A push key passes a gloved finger's press to a sealed switch behind a control panel. Heights are from the top of the switch's plunger, along its axis.

- Plunger: 3.5 mm wide, travel 0.3 mm, trips at 2.5 N. The switch body's top is at −6.0.
- Panel: hole 14.2 × 8.3 mm with round ends. The outer face is near 0 at the hole and falls 7 to 9° to one side. The inner face comes down to −3.9 at its lowest near the hole.
- The key must not fall out of the panel, stick in the hole or come off the plunger.
- Indoor use, wiped with 70% ethanol.
- 8,000 a year.

The finger needs a broad face and the switch a central push. The key is moulded in ABS as an oblong of 13.6 × 7.7 mm at its foot, slightly drafted, which leaves about 0.3 mm of play a side in the hole.

Its top is cut at 7° to follow the panel and stands 1.6 mm above the plunger in the middle. The rim is rounded by 0.9 mm.

A flange of 15.5 × 9.6 mm is wider than the hole and keeps the key in. Its upper face is at −4.4, so it clears the panel by 0.5 mm. The underside is at −5.4, 0.6 mm above the switch body, which is twice the travel.

The inside is cored, leaving a 2 mm rib across the middle. A 3.4 mm socket through that rib grips the 3.5 mm plunger.

The model, in CadQuery:

```python
"""Key. z = 0 is the floor of the socket, on the switch's plunger."""

import math
import cadquery as cq

KEY_GRIP = 0.05
KEY = (13.5, 7.6)
KEY_TILT = 7
TACT_BODY, TACT_H, PLUNGER_D, KEY_TRAVEL = 3.5, 9.5, 3.5, 0.3  # 6 x 6 tactile switch
tan = lambda degrees: math.tan(math.radians(degrees))

low = TACT_BODY + 2 * KEY_TRAVEL - TACT_H
base = cq.Workplane("XY", origin=(0, 0, low))
above = (
    cq.Workplane(cq.Plane(origin=(0, 0, 1.6), xDir=(1, 0, -tan(KEY_TILT)), normal=(tan(KEY_TILT), 0, 1)))
    .rect(30, 30)
    .extrude(20)
)
key = (
    base.slot2D(KEY[0] + 0.1, KEY[1] + 0.1)
    .extrude(10, taper=0.6)
    .cut(above)
    .faces(">Z")
    .edges()
    .fillet(0.9)
)

# flange behind the panel, and two ribs that grip the plunger
flange = (
    cq.Workplane("XY", origin=(0, 0, low))
    .slot2D(KEY[0] + 2, KEY[1] + 2)
    .extrude(1, taper=1)
)
pockets = (
    cq.Workplane("XY", origin=(0, 0, low))
    .placeSketch(
        cq.Sketch()
        .slot(KEY[0] - KEY[1], KEY[1] - 2.2)
        .rect(2, KEY[1], mode="s")
    )
    .extrude(-low - 0.4, taper=0.6)
)
plunger = cq.Workplane("XY").circle(PLUNGER_D / 2 - KEY_GRIP).extrude(low)

result = key.union(flange).cut(pockets).cut(plunger)
```
